- One of two opposite halves that close round a drone's landing leg and tie a crossbar to it.
- Datum: where the two tubes' axes meet. The leg is 25 mm across. The crossbar is 18 mm, starts 19 mm from the leg's axis, and leaves it at 77.6 degrees to the leg's upward direction.
- Both tubes are cross-drilled for M4 bolts, square to both axes: the leg at the datum, the bar 32 mm out.
- Load: 300 N along the bar in a hard landing.
- The halves must go on with both tubes in place, and grip despite tolerances.
- Mud, sun and washing. 2,400 a year.

The odd angle costs nothing in a mould, while a metal joint would need it machined. The half is PA6-GF30, pulled square to the plane of both axes, so the two half bores come straight off the core.

The bores are 25.12 and 18.12 mm. The half stops 0.3 mm short of the middle plane, so a pair has a 0.6 mm gap and the bolts squeeze the tubes before the halves can meet. Walls are about 2.4 mm, which cools evenly. A collar thickens the last 7 mm of the branch to 3.4 mm, where the bar levers on it.

The leg part is 32 mm long. The branch reaches 46 mm, which gives the bar 27 mm of hold. If the bolt alone carries 300 N, each half takes 150 / (4 x 2.4) = 16 MPa at its hole. The ends have 1 degree of draft.

Each bolt hole has a round boss 9 mm across, flat, level with the crown and drafted like the ends, so the whole of the bolt's head or nut bears on it. On the bare round, a 7.6 mm M4 button head touches only the crown, and its sides stand 0.5 mm clear on the leg part and 0.65 mm on the branch, so the nylon creeps there and the grip slackens. Under a boss's rim the wall grows to 3.7 mm at most, little more than at the collar.

The part in build123d (millimetres):

```python
"""Tee half right."""

import math
from build123d import *

LEG_D = 25
LEG_SPLAY, LEG_RAKE = 13, 18     # outward; forward and back
BAR_D = 18
TEE_D, TEE_L, TEE_BRANCH_D, TEE_BRANCH_L, TEE_BOLT, TEE_SEAM = 30, 32, 23, 46, 32, 0.6
TEE_COLLAR_D, TEE_COLLAR_L = 25, 7
TEE_BOSS_D = 9      # takes a 7.6 mm head, or a nut 8.1 mm over its corners
CLEAR = {3: 3.4, 4: 4.5, 5: 5.5, 6: 6.6}
Y = Vector(0, 1, 0)
Z = Vector(0, 0, 1)
CUT = Mode.SUBTRACT


def sin(a):
    return math.sin(math.radians(a))


def cos(a):
    return math.cos(math.radians(a))


def tan(a):
    return math.tan(math.radians(a))


def rounded_path(points, closed=True):
    """Lines and arcs through (place, corner radius) pairs."""
    spots = []
    for k, (p, r) in enumerate(points):
        if r and (closed or 0 < k < len(points) - 1):
            a, b = (points[k - 1][0] - p).normalized(), (points[(k + 1) % len(points)][0] - p).normalized()
            half = a.get_angle(b) / 2
            spots.append((p + a * (r / tan(half)), p + (a + b).normalized() * (r / sin(half) - r), p + b * (r / tan(half))))
        else:
            spots.append((p,))
    edges = []
    for k, spot in enumerate(spots):
        if len(spot) == 3:
            edges.append(Edge.make_three_point_arc(*spot))
        if (closed or k < len(spots) - 1) and (spot[-1] - spots[(k + 1) % len(spots)][0]).length > 1e-6:
            edges.append(Edge.make_line(spot[-1], spots[(k + 1) % len(spots)][0]))
    return Wire(edges)


def outline(points, plane=Plane.XY, inset=0):
    """A face from corners (x, y) or (x, y, radius), facing the way of its plane; inset moves all its sides in."""
    if sum(p[0] * q[1] - q[0] * p[1] for p, q in zip(points, [*points[1:], points[0]])) < 0:
        points = points[::-1]
    spots, corners = [Vector(p[0], p[1]) for p in points], []
    for k, p in enumerate(points):
        a, b = Z.cross(spots[k] - spots[k - 1]).normalized(), Z.cross(spots[(k + 1) % len(spots)] - spots[k]).normalized()
        r = max(p[2] - inset * math.copysign(1, a.cross(b).Z), 0.5) if len(p) > 2 and p[2] else 0
        corners.append((spots[k] + (a + b) * (inset / (1 + a.dot(b))), r))
    face = Face(rounded_path(corners))
    return plane.location * (face if face.normal_at().Z > 0 else -face)


def oblong(w, h, r=0, x=0, y=0):
    return [(x + i * w / 2, y + j * h / 2, r) for i, j in ((-1, -1), (1, -1), (1, 1), (-1, 1))]


def rod(a, b, d, d_end=None):
    a, b = Vector(a), Vector(b)
    plane = Plane(a, z_dir=b - a)
    return Solid.make_cylinder(d / 2, (b - a).length, plane) if d_end in (None, d) else Solid.make_cone(d / 2, d_end / 2, (b - a).length, plane)


LEG_OUT = Vector(tan(LEG_SPLAY), -tan(LEG_RAKE)).normalized()            # the front right leg, in plan
LEG_LEAN = math.degrees(math.atan(math.hypot(tan(LEG_SPLAY), tan(LEG_RAKE))))
LEG_WAY = LEG_OUT * sin(LEG_LEAN) - Z * cos(LEG_LEAN)
TEE_ANGLE = math.degrees(math.asin(LEG_WAY.X))
TEE_BRANCH = Vector(cos(TEE_ANGLE), 0, sin(TEE_ANGLE))      # Z is up the leg


def tee_room(wall):
    """The two tubes, and that wall round them."""
    return [rod((0, 0, -TEE_L), (0, 0, TEE_L), LEG_D + 2 * wall), rod((0, 0, 0), TEE_BRANCH * (TEE_BRANCH_L + 10), BAR_D + 2 * wall)]


seam = Plane.ZX.offset(TEE_SEAM / 2)
with BuildPart() as half:
    for way, start, end, d in ((Z, -TEE_L / 2, TEE_L / 2, TEE_D), (TEE_BRANCH, 0, TEE_BRANCH_L - 1, TEE_BRANCH_D), (TEE_BRANCH, TEE_BRANCH_L - TEE_COLLAR_L, TEE_BRANCH_L, TEE_COLLAR_D)):
        ends = Solid.extrude_taper(outline(oblong(end - start, 2 * d, x=(start + end) / 2), Plane(seam.origin, way, Y)), Y * d, 1)
        add(rod(way * start, way * end, d) & ends)
    for spot, d in ((Vector(), TEE_D), (TEE_BRANCH * TEE_BOLT, TEE_BRANCH_D)):      # flat seats for the bolts, a hair over the crown so that each flat is whole
        add(rod(spot, spot + Y * (d / 2 + 0.02), TEE_BOSS_D + d * tan(1), TEE_BOSS_D))
    add(tee_room(0.06), mode=CUT)
    add([rod(spot, spot + Y * TEE_D, CLEAR[4]) for spot in (Vector(), TEE_BRANCH * TEE_BOLT)], mode=CUT)

result = half.part
```
